Inside a tractor's side pod, a box of blade fuses has to stand upright behind a small door, where a hand can reach it. Design what holds it up.

Take the box's centre as datum. Its base is 180 long and 56 high, with four holes for M6 screws at ±78 along and ±16 up. There's no access to the back for a nut. The pod's steel floor passes 222 below the datum and rises at 18.8° toward the rear, along the box's length; you can weld to it.

The box weighs 0.4 kg, but people push on it when they seat a fuse: count on 200 N, square to its face. The place is dry, and it shakes. We build ten a year.

The push of 200 N at 222 above the floor decides the thickness. An upright plate 190 wide and 6.35 thick gives by 200 × 222³ / (3 × 205,000 × 4,050) = 0.9 mm. In 3 mm sheet it would be about 8, and the box would move away from the hand.

That thickness also carries the threads. Four M6 holes are tapped straight into it, one diameter deep, so nothing is needed behind.

The plate reaches 5 past the box's base at each end and stands 35 above the centre, so the base is backed all over. Its lower edge is cut at 18.8° to sit on the floor along its whole length for the weld; the front edge is therefore 289 high and the rear one 224. The upper corners have a radius of 10, since hands pass them. Mild steel S235, laser-cut, needs no bend.

The part in CadQuery (millimetres):

```python
"""Fuse bracket, drawn lying flat: x runs to the rear and y up. The box's centre, the brief's datum, is at (-307, 1335), and the box sits on the face z = 6.35."""

import math
import cadquery as cq

T6 = 6.35
FLOOR_AT, FLOOR_RISE = (-1311, 765), 18.8
TRAY_T = T6
BLADE_BOX = (-307, 1335)
BLADE_FEET = [(x, y) for x in (-78, 78) for y in (-16, 16)]


def floor(at):
    rise = math.radians(FLOOR_RISE)
    return at, FLOOR_AT[1] + (at - FLOOR_AT[0]) * math.tan(rise) + TRAY_T / math.cos(rise)


y, z = BLADE_BOX

result = (
    cq.Workplane("XY")
    .polyline([floor(y - 95), floor(y + 95), (y + 95, z + 35), (y - 95, z + 35)])
    .close()
    .extrude(T6)
    .edges("|Z and >Y")
    .fillet(10)
    .faces(">Z")
    .workplane(origin=(y, z, T6))
    .pushPoints(BLADE_FEET)
    .hole(6)
)
```
